On a rescue boat's port bow, one part carries both the end of the lifting arms' cross shaft and the servo that works the grip. Measure from the shaft's axis, and outboard from the plane where bush flange and servo lugs seat. The bush's body is 6.06 mm across and 6 mm long. The servo, 40.4 x 20 mm, lies on its side with its output inboard, 24 mm ahead and 6 mm up, its case reaching 30.3 mm forward of the output and 10.1 mm aft, where its lead leaves. Its four 2.9 mm screws sit on 49.5 x 10 mm. It can twist with 1 N m. The deck, 3.5 mm below the axis, begins 28 mm aft and takes 2.2 mm screws 47 mm aft, 19.4 and 37.4 mm outboard; ahead of it the hull's top lies 6 mm below the axis. A wooden stick, its top 2.5 mm above the axis, takes one 59 mm ahead, 17.4 mm outboard. A low deck plate begins 7.4 mm outboard. Spray; 20 a year.

Bearing, servo seat and two fixings at different heights make a shape that suits sintered PA12, with no tool for 20 a year. The main plate is 7 mm thick, which clears the deck plate by 0.4 mm. It straddles the servo with a window open at the bottom and 0.25 mm of play round the case, notched aft for the lead. A 6 mm rail joins the two sides over the top.

The servo's screws bite in 2.2 mm pilots, 9.5 mm deep, in 6 mm bosses that run out past the plate. The bush presses into a 6 mm reamed seat in an 11 mm boss.

A foot on the deck and a toe on the stick hold it 106 mm apart, so 1 N m of twist becomes 1 / 0.106 = 9.4 N at each. The foot is 3 mm thick with a gusset along both edges, and the toe is 4.5 mm.

CAD program (CadQuery, mm):

```python
"""Port bracket. Carries the shaft's port bush and straddles the grip servo; it is screwed down at its foot and at its toe.

x points to port, y aft and z up, from the boat's own origin: the shaft's axis lies at y = -218, z = 272, and the seating plane at x = 70.6.
"""

import cadquery as cq

WATERLINE = 200
STARBOARD, PORT = -1, 1
SIDES = (STARBOARD, PORT)
SMALL_CLEAR = 2.4
FREEBOARD = 66
HULL_TOP = WATERLINE + FREEBOARD
DECK_T = 2.5
DECK_TOP = HULL_TOP + DECK_T
BLOCK_PITCH = 18
SERVO_LENGTH, SERVO_WIDTH, SERVO_PITCH, SERVO_ROWS, SERVO_AXIS = 40.4, 20, 49.5, (-5, 5), 10.1
CASE_PLAY, LEAD_NOTCH = 0.5, (2.5, 5)  # a servo's window is that much larger than its case, and notched for the lead
LUG_PAD_T = 1
SERVO_PILOT_D, SERVO_PILOT_L = 2.2, 9.5  # for its 2.9 mm screws
SHAFT_Y = -218
SHAFT_Z = WATERLINE + 72
BRACKET_T = 7
BRACKET_BOSS_D = 11
BUSH_D = 6
GRIP_X = 69.6
GRIP_Y = -242
GRIP_Z = HULL_TOP + 12
BRACKET_FOOT_X, BRACKET_FOOT_Y, BRACKET_TOE_X, BRACKET_TOE_T = 99, -171, 88, 4.5
BRACKET_RAIL_H, BRACKET_ARM_H = 6, 11  # over the servo, and from the servo to the foot
PLATE_FRONT = -281
SPAR_W = 8
SPAR_H = 6
FOOT_T = 3


def mid(span):
    return (span[0] + span[1]) / 2


def extent(span):
    return span[1] - span[0]


def patch(x, y, radius):
    """A rectangle between two pairs of limits."""
    return cq.Sketch().push([(mid(x), mid(y))]).rect(extent(x), extent(y)).reset().vertices().fillet(radius).reset()


BRACKET_SCREWS = [(BRACKET_FOOT_X + side * BLOCK_PITCH / 2, BRACKET_FOOT_Y) for side in SIDES]


def lug_holes():
    return [(SERVO_AXIS - SERVO_LENGTH / 2 + end * SERVO_PITCH / 2, row) for end in SIDES for row in SERVO_ROWS]


PORT_BRACKET_X = GRIP_X + LUG_PAD_T
GRIP_CASE_Y = (GRIP_Y + SERVO_AXIS - SERVO_LENGTH, GRIP_Y + SERVO_AXIS)
BRACKET_TOE = (BRACKET_TOE_X, PLATE_FRONT + SPAR_W / 2)

pilots, inside = [(GRIP_Y + x, GRIP_Z + row) for x, row in lug_holes()], PORT_BRACKET_X + 1
window_top, foot_y = GRIP_Z + (SERVO_WIDTH + CASE_PLAY) / 2, (BRACKET_FOOT_Y - 7, BRACKET_FOOT_Y + 7)
side_view = cq.Plane.named("YZ", (PORT_BRACKET_X, 0, 0))

bracket = (
    cq.Workplane(side_view)
    .polyline([
        (PLATE_FRONT, HULL_TOP), (SHAFT_Y, HULL_TOP), (SHAFT_Y, DECK_TOP), (foot_y[1], DECK_TOP), (foot_y[1], DECK_TOP + BRACKET_ARM_H),
        (SHAFT_Y + 10, DECK_TOP + BRACKET_ARM_H), (SHAFT_Y - 6, window_top + BRACKET_RAIL_H), (PLATE_FRONT, window_top + BRACKET_RAIL_H),
    ])
    .close()
    .extrude(BRACKET_T)
    .edges("|X and >Z").fillet(3)
)
boss = cq.Workplane(side_view).center(SHAFT_Y, SHAFT_Z).circle(BRACKET_BOSS_D / 2).extrude(BRACKET_T)
bush = cq.Workplane(side_view).center(SHAFT_Y, SHAFT_Z).circle(BUSH_D / 2).extrude(BRACKET_T)
window = (
    cq.Workplane(side_view)
    .placeSketch(patch((GRIP_CASE_Y[0] - CASE_PLAY / 2, GRIP_CASE_Y[1] + CASE_PLAY / 2), (HULL_TOP - 2, window_top), 1.2))
    .extrude(BRACKET_T)
)
notch = cq.Workplane(side_view).center(GRIP_CASE_Y[1], GRIP_Z).rect(2 * LEAD_NOTCH[0], LEAD_NOTCH[1]).extrude(BRACKET_T)
bracket = bracket.union(boss).cut(bush).cut(window).cut(notch)

foot = (
    cq.Workplane("XY", origin=(0, 0, DECK_TOP))
    .placeSketch(patch((inside, BRACKET_SCREWS[1][0] + 5), foot_y, 3).push(BRACKET_SCREWS).circle(SMALL_CLEAR / 2, mode="s"))
    .extrude(FOOT_T)
)
bracket = bracket.union(foot)

for y in (foot_y[1], foot_y[0] + FOOT_T):  # gussets along the foot
    gusset = (
        cq.Workplane("XZ", origin=(0, y, 0))
        .polyline([
            (inside, DECK_TOP), (BRACKET_SCREWS[1][0], DECK_TOP), (BRACKET_SCREWS[1][0], DECK_TOP + FOOT_T + 1),
            (PORT_BRACKET_X + BRACKET_T, DECK_TOP + BRACKET_ARM_H), (inside, DECK_TOP + BRACKET_ARM_H),
        ])
        .close()
        .extrude(FOOT_T)
    )
    bracket = bracket.union(gusset)

toe = (  # the toe lies on the cross stick
    cq.Workplane("XY", origin=(0, 0, DECK_TOP + SPAR_H))
    .placeSketch(
        patch((inside, BRACKET_TOE_X + SPAR_W / 2), (PLATE_FRONT, PLATE_FRONT + SPAR_W), 2)
        .push([BRACKET_TOE])
        .circle(SMALL_CLEAR / 2, mode="s")
    )
    .extrude(BRACKET_TOE_T)
)
bracket = bracket.union(toe)

bracket = (
    bracket
    .union(cq.Workplane(side_view).pushPoints(pilots).circle(3).extrude(SERVO_PILOT_L))
    .cut(cq.Workplane(side_view).pushPoints(pilots).circle(SERVO_PILOT_D / 2).extrude(SERVO_PILOT_L))
)

result = bracket
```
